- Upright cross wall in one rear corner of a robot's welded frame. Each robot has one left and one right: 600 a year.
- Datum: floor level, robot's centre line; x outward, y rearward, z up, mm. The wall stands at y 185–190.
- Floor plate: top z 39, slot 24.2 × 5.2 at x 190. Top plate: underside z 187. Battery tunnel's wall: outer face x 88. Frame's side wall: x 150–155, butts on the front face at y 185 and is welded to it.
- A wheel rocker's tail passes through: x 161–186, z 83–111. It swings ±2.5° about y 150, z 62, and is fitted from the side.
- Bumper rail: from x 219.5 outward, up to z 52.
- Skirt lug: inner face from (229.9, 54) to (228.9, 74).
- Cover post: inner face x 221, foot z 126, flange underside z 165, inner bend radius 4. A hand may push it with 200 N.
- Cover flange: from x 202 outward, z 169–172.
- Radio, 0.22 kg: M4 at (118, 150) and (194, 150). Cable grommet for a 16 mm hole at (124, 108).

A flat plate can do all this, so the wall is laser cut from 5 mm S235 and welded in. Being flat, it serves the other side when turned round.

The rocker's tail decides the shape. It must enter from the side, so its opening is a slot that runs out through the outer edge. At the wall's far face, 40 mm behind the pin, the tail moves 40 × tan 2.5° = 1.7 mm. The slot spans z 79.3 to 114.7 and leaves 2 mm at either end of the swing. Its root lies 1 mm inside the tail. Inside that root, 72 mm of wall still joins top and bottom, less the 16 mm cable hole.

The outer edge is stepped to locate other pieces for welding: a leaning seat for the lug, a ledge at z 126 under the post, and a bevel that clears the post's bend. A 24 mm tab sets the wall in the floor. The radio's M4 threads are cut in the plate.

The model, in CadQuery:

```python
"""Rear wall. The tail of a rocker slides into the slot from the side, and swings clear of its edges.
Drawn about y = 0, the middle of its thickness, which stands at y 187.5 in the robot; x and z are the robot's."""

import math
import cadquery as cq

WALL = 3
SHELL_W, SHELL_Z, SHELL_TOP, SHELL_LEAN = 238, 53, 172, 3  # widths of covers are half widths
SHELL_LIP_W = 202  # inner edge of the cover's flange
PLATE = 5
FLOOR_Z = 34
FRAME_TOP = 187
SIDE_X = 150
CROSS_Y = 185
TUNNEL_X = 83
REAR_TAB = (190, 24)
POST_X = 225
POST_T = 4
POST_Z = 126
LUG_Z = (54, 74)
RAIL_W, RAIL = 234.5, 15
GROMMET_D = 16
REAR_GROMMET = (124, 108)
CASTER_H = 75
CASTER_PAD_T = 8
PIN_COLLAR = (30, 4.5)
BUSH_FLANGE = (30, 1.5)
ROCKER_ARM = 150
ROCKER_SWING = 2.5
TAIL_H = 28
TAIL_PLAY = 2
RADIO_AT = (156, 150)
RADIO_EAR = 38


def cos(angle):
    return math.cos(math.radians(angle))


def tan(angle):
    return math.tan(math.radians(angle))


FLOOR_TOP = FLOOR_Z + PLATE
ROCKER_X = SIDE_X + PLATE + PIN_COLLAR[1] + BUSH_FLANGE[1]
TAIL_Z = CASTER_H + CASTER_PAD_T
TAIL_SLOT = [round(z + e * ((CROSS_Y + PLATE - ROCKER_ARM) * tan(ROCKER_SWING) + TAIL_PLAY), 1) for z, e in ((TAIL_Z, -1), (TAIL_Z + TAIL_H, 1))]


def pair(u, v):
    return [(u, v), (-u, v)]


def around(centre, points):
    return [(centre[0] + u, centre[1] + v) for u, v in points]


def shell_half(z, inset=0):
    return SHELL_W - inset - (z - SHELL_Z) * tan(SHELL_LEAN)


RADIO_SCREWS = around(RADIO_AT, pair(RADIO_EAR, 0))


def cross_wall_end(slot=()):
    """End of a cross wall from the floor up: stepped round the bumper rail, with seats that locate the skirt lug and the shell post."""
    rail_x, (low, high), post_x, post_z, lip_x = RAIL_W - RAIL - 1, LUG_Z, POST_X - POST_T, SHELL_TOP - WALL - POST_T, SHELL_LIP_W - 2
    low_x, high_x = (shell_half(z, (WALL + PLATE) / cos(SHELL_LEAN)) for z in LUG_Z)
    return [(rail_x, FLOOR_TOP), (rail_x, low), (low_x, low), (high_x, high), *slot, (post_x + 2 * POST_T, POST_Z - PLATE), (post_x + 2 * POST_T, POST_Z), (post_x, POST_Z),
            (post_x, post_z - POST_T), (post_x - POST_T, post_z), (lip_x, post_z), (lip_x, FRAME_TOP)]


(low, high), root, mouth = TAIL_SLOT, ROCKER_X - 1, POST_X + POST_T
outline = [
    (TUNNEL_X + PLATE, FLOOR_TOP),
    *cross_wall_end([(POST_X, low), (root, low), (root, high), (POST_X, high), (mouth, high + POST_T)]),
    (TUNNEL_X + PLATE, FRAME_TOP),
]
tab = (
    cq.Workplane("XZ")
    .center(REAR_TAB[0], FLOOR_TOP)
    .rect(REAR_TAB[1], 2 * (PLATE - 0.5))
    .extrude(PLATE / 2, both=True)
)
wall = (
    cq.Workplane("XZ")
    .polyline(outline)
    .close()
    .pushPoints([REAR_GROMMET])
    .circle(GROMMET_D / 2)
    .pushPoints(RADIO_SCREWS)
    .circle(4 / 2)
    .extrude(PLATE / 2, both=True)
    .union(tab)
)

result = wall
```
